- Pressed on a 35 mm k5 shaft against a 42 mm shoulder with a fillet of up to R1.1; width 17 mm. It turns with the shaft at 1,000 r/min and guides two rows of balls.
- Measured from the bearing's centre: 15 balls of 8.731 mm a row, centres at radius 26.75 mm and 4.05 mm each side of the middle plane, each with 0.005 mm of play on this ring.
- The outer raceway is a sphere about the same centre, so it always pushes a ball straight toward that centre. Worst ball: 892 N.
- A plastic cage of 47.5 mm bore surrounds the middle. It needs 0.4 mm of clearance a side, and this ring centres it roughly until the balls are in.
- Balls are pushed in from the faces and may lift up to 1 mm from their seats on the way. Afterwards the cage lets them lift 0.2 mm, and they must stay in.
- Needed: 200,000 a year, for greased running.

Two grooves guide the balls. Their radius is 4.58 mm, 0.525 of the ball's diameter, which spreads the load without gripping the ball.

The push toward the centre lands on each groove's side nearer the middle. The outer shoulders therefore carry nothing and only keep the balls in. At 46.5 mm diameter they stand 0.87 mm above the groove's bottom: within the 1 mm lift for assembly, and far more than the 0.2 mm a seated ball can rise. The groove edges are rounded R1, since balls ride over the outer ones.

The middle land has the same 46.5 mm diameter, which leaves the cage 0.5 mm a side. The wall under the grooves is 4.9 mm, and the bore's R1.5 corners clear the shaft's fillet.

The ring is 100Cr6, turned from tube and hardened to 60 to 64 HRC. Bore, faces and grooves are ground afterwards, because the ring goes oval in hardening.

The model, in CadQuery:

```python
"""Inner ring."""

from math import atan2, cos, hypot, sin
import cadquery as cq

BORE, OUTSIDE = 35, 72
WIDTH = 17
CORNER = 1.5  # within the 1.1 to 2 of ISO 582; clears a fillet of 1.1 on the shaft and in the housing
BALL = 8.731  # 11/32 inch, bought sorted in size groups
PITCH_R = (BORE + OUTSIDE) / 4
ROW = 4.05  # each row from the middle plane
ORBIT = hypot(PITCH_R, ROW)  # from the bearing's centre to each ball's
CONTACT = atan2(ROW, PITCH_R)
CLEARANCE = 0.02  # radial, ISO 5753 class normal; set at assembly by choosing the balls' size group
SHOULDER_D, SHOULDER_EDGE = 46.5, 0.6
GROOVE_R = 0.525 * BALL
GROOVE_EDGE = 1  # rounded, as each ball is pushed in over it
GROOVE_ORBIT = ORBIT - BALL / 2 - CLEARANCE / 4 + GROOVE_R
GROOVE_AT = (GROOVE_ORBIT * cos(CONTACT), GROOVE_ORBIT * sin(CONTACT))

ring = (
    cq.Workplane("XY")
    .workplane(offset=-WIDTH / 2)
    .circle(SHOULDER_D / 2)
    .circle(BORE / 2)
    .extrude(WIDTH)
    .edges(cq.selectors.RadiusNthSelector(0))
    .fillet(CORNER)
    .edges(cq.selectors.RadiusNthSelector(-1))
    .fillet(SHOULDER_EDGE)
)

for z in (GROOVE_AT[1], -GROOVE_AT[1]):
    groove = (
        cq.Workplane("XZ")
        .moveTo(GROOVE_AT[0], z)
        .circle(GROOVE_R)
        .revolve(360, (0, 0, 0), (0, 1, 0))
    )
    ring = ring.cut(groove)

# the grooves' edges lie between the two outermost edges of the shoulders
ring = (
    ring.edges(cq.selectors.RadiusNthSelector(-1))
    .filter(lambda e: abs(e.Center().z) < WIDTH / 2 - SHOULDER_EDGE - 0.01)
    .fillet(GROOVE_EDGE)
)

result = ring
```
